On each side of a firefighting robot, a flame sensor looks out through a tall slot. This part holds the sensor in the slot.

- The slot is 20 mm wide, between two upright boards, and runs 63 mm outward from its back wall.
- The back wall is 3 mm thick. It has a notch 15 mm high and 19.5 mm wide, open toward the robot's rear, so the sensor and its holder can be slid in from there.
- The sensor board is 32 × 14 mm and reaches 17 mm out from the wall's outer face. Its M3 hole lies 8 mm inward of that face.
- The screw must be reached from inside the tower after assembly.
- Load: 3 g and the lead's pull. Two a year.

The sensor straddles the wall, with its eye outside and its screw inside, so the holder has to pass through the notch as well. It is one flat piece of 3 mm plywood, routed.

Outside the wall it is 20 mm wide, filling the slot, and 16 mm deep, so it lies under nearly all of the board's 17 mm. The notch takes all but 0.5 mm of the slot's width, so only that much of the front shoulder meets the wall's outer face. This strip is a stop for the depth, but no seat for glue.

A tongue 14 mm wide, the width of the sensor board, runs 14 mm inward through the notch. Its 3.4 mm hole is 8 mm in, past the 3 mm wall, so screw and nut can be reached from inside the tower. The reliefs of 1.3 mm radius at the tongue's root lie free in the notch and seat nothing here.

The ledge is glued where its tongue lies on the notch's lower edge. That is about 37 mm², and only 3 mm deep against a lead that pulls the tongue's end up or down. So its two 16 mm sides must be glued to the slot's boards as well, which adds 96 mm².

The model, in CadQuery:

```python
"""Side ledge. Its module is screwed to the tongue, inside the core"""

import cadquery as cq

THIN = 3
RELIEF = 1.3  # radius in the corners of mortises and at the roots of tenons
CLEAR = {2: 2.4, 3: 3.4, 4: 4.5, 5: 5.5}  # clearance holes by thread
SLOT_W = 20
LEDGE_DEPTH, TONGUE_W, TONGUE_L = 16, 14, 14
FLAME_HOLE = 8


def ledge_plan(front, back, tongue):
    """A ledge of these half widths, with the tongue that lies in the wall's window.
    The cutter's reliefs lie in the tongue's flanks, inside the mortise."""
    flank = TONGUE_W / 2
    return (
        cq.Workplane("XY")
        .moveTo(-front, -LEDGE_DEPTH)
        .lineTo(front, -LEDGE_DEPTH)
        .lineTo(back, 0)
        .lineTo(flank, 0)
        .threePointArc((flank - RELIEF, RELIEF), (flank, 2 * RELIEF))
        .lineTo(flank, tongue)
        .lineTo(-flank, tongue)
        .lineTo(-flank, 2 * RELIEF)
        .threePointArc((-flank + RELIEF, RELIEF), (-flank, 0))
        .lineTo(-back, 0)
        .close()
    )


ledge = (
    ledge_plan(SLOT_W / 2, SLOT_W / 2, TONGUE_L)
    .extrude(THIN)
    .faces(">Z")
    .workplane(origin=(0, FLAME_HOLE, THIN))
    .hole(CLEAR[3])
)

result = ledge
```
